- Runner on which one side of a 57 kg underwater vehicle stands. It also houses up to 19 ballast slugs, 47 mm across, on a rod put in from the end.
- Positions from the front end:
  - on top, 23 mm rail feet at 24 and 736 mm, and a 21 mm leg at 385;
  - inboard, 25 mm cross ties at 24 and 726;
  - outboard, a zinc bar with screws at 348 and 448;
  - 27° above outboard, rubbing strips with screws at 574, 590, 748 and 764.
- End plugs with 47.6 mm spigots, each held by an M3 screw 7 mm from the end, also at 27°.
- Rails and ties must fill and drain through this part.
- The whole weight may land on one point.
- Salt water, rough quays. 120 a year. Length up to 900 mm.

A round tube can be runner and ballast magazine together. I take stainless steel 316, 51 mm outside and 1.2 mm thick, sawn to 873 mm. Its 48.6 mm bore lets the 47 mm slugs slide with 1.6 mm to spare and takes the plugs' spigots. The 13 mm screws of the strips and the zinc bar reach 3.8 mm into the bore, so the slugs stand between them: the ballast goes in before these screws, and those in its way come out before it is drawn.

If all 560 N lands on the tube's rear end, 137 mm behind the rail's foot, bending is 560 × 137 = 77 N m, or 34 MPa in the whole section. The foot's 16 mm hole cuts the top just there, and at its edge the stress is about three times as high, some 100 MPa. Stainless steel 316 yields at about 200 MPa, so the thin wall is enough for that.

The tube floods, so pressure doesn't load it. Holes of 16 mm open into the rail feet and of 20 mm into the ties, so water and air pass between them. Three 4 mm holes underneath, at 18, 638 and 853 mm, let it drain on deck.

Strips and zinc bar take thread-forming screws in 2.3 mm pilots, and the end plugs' screws pass through 3.4 mm holes. One jig drills them all, since their angles matter more than their sizes.

CAD program (build123d, mm):

```python
"""Starboard skid."""

import math
from collections import namedtuple
from build123d import *

TUBE_WALL = 1.2
SKID_D, SKID_FROM, SKID_TO = 51, 122, 995
RAIL_FROM = 146
RAIL_TO = 858
SKID_TIES_X = (RAIL_FROM, 848)
STRIPS_X, STRIP_LEAN = (704, 878), 27
DRAIN_D = 4
X = Vector(1, 0, 0)
Y = Vector(0, 1, 0)
Z = Vector(0, 0, 1)
UP = (Align.CENTER, Align.CENTER, Align.MIN)
PITCH = {2.5: 0.45, 3: 0.5, 4: 0.7, 5: 0.8, 6: 1, 8: 1.25, 10: 1, 12: 1.5, 16: 1.5}  # fine from M10 up


def sin(a):
    return math.sin(math.radians(a))


def cos(a):
    return math.cos(math.radians(a))


def at(origin, z=Z, x=None):
    """The place of a piece whose own Z and X point these ways."""
    z = Vector(z).normalized()
    x = Vector(x) if x is not None else X if abs(z.X) < 0.9 else Y
    return Plane(origin, x_dir=(x - z * x.dot(z)).normalized(), z_dir=z).location


Hole = namedtuple("Hole", "at into d depth tap sink ream", defaults=(0, 0, False))  # tap: length of thread


def tap_drill(d):
    return round(d - PITCH[d] + 0.001, 2 if d < 3 else 1)


def drill(holes):
    """Cuts holes in the piece being built. A blind thread ends in a short run of the tap drill."""
    for h in holes:
        with Locations(at(h.at, h.into)):
            Cylinder(h.d / 2, h.tap or h.depth, align=UP, mode=Mode.SUBTRACT)
            if 0 < h.tap < h.depth:
                Cylinder(tap_drill(h.d) / 2, h.depth, align=UP, mode=Mode.SUBTRACT)
            if h.sink:
                Cone(h.sink / 2, h.d / 2, (h.sink - h.d) / 2, align=UP, mode=Mode.SUBTRACT)


STRIP_SCREWS = (-8, 8)
CAP_SCREW_AT = 7
PILOT = 2.3
SKID_DRAINS_X = (140, 760, 975)
ANODE_X = 520
ANODE_SCREWS = (-50, 50)


def strip_way(side):
    return Vector(0, side * cos(STRIP_LEAN), sin(STRIP_LEAN))


def skid_holes(side):
    def hole(x, outward, *sizes, **more):
        return Hole(X * (x - SKID_FROM) + outward * SKID_D / 2, -outward, *sizes, **more)
    floods = [*(hole(x, Z, 16, 5) for x in (RAIL_FROM, RAIL_TO)), *(hole(x, -Y * side, 20, 6) for x in SKID_TIES_X), *(hole(x, -Z, DRAIN_D, 3) for x in SKID_DRAINS_X)]  # the skids, their ties and the rails flood and drain
    return [*floods, *(hole(x, strip_way(side), 3.4, 3) for x in (SKID_FROM + CAP_SCREW_AT, SKID_TO - CAP_SCREW_AT)),
            *(hole(x + s, strip_way(side), PILOT, 3) for x in STRIPS_X for s in STRIP_SCREWS), *(hole(ANODE_X + s, Y, PILOT, 3) for s in ANODE_SCREWS if side > 0)]


d = SKID_D
wall = TUBE_WALL
length = SKID_TO - SKID_FROM
holes = skid_holes(1)

with BuildPart() as tube:
    with BuildSketch(Plane.YZ):
        Circle(d / 2)
        Circle(d / 2 - wall, mode=Mode.SUBTRACT)
    extrude(amount=length)
    drill(holes)

result = tube.part
```
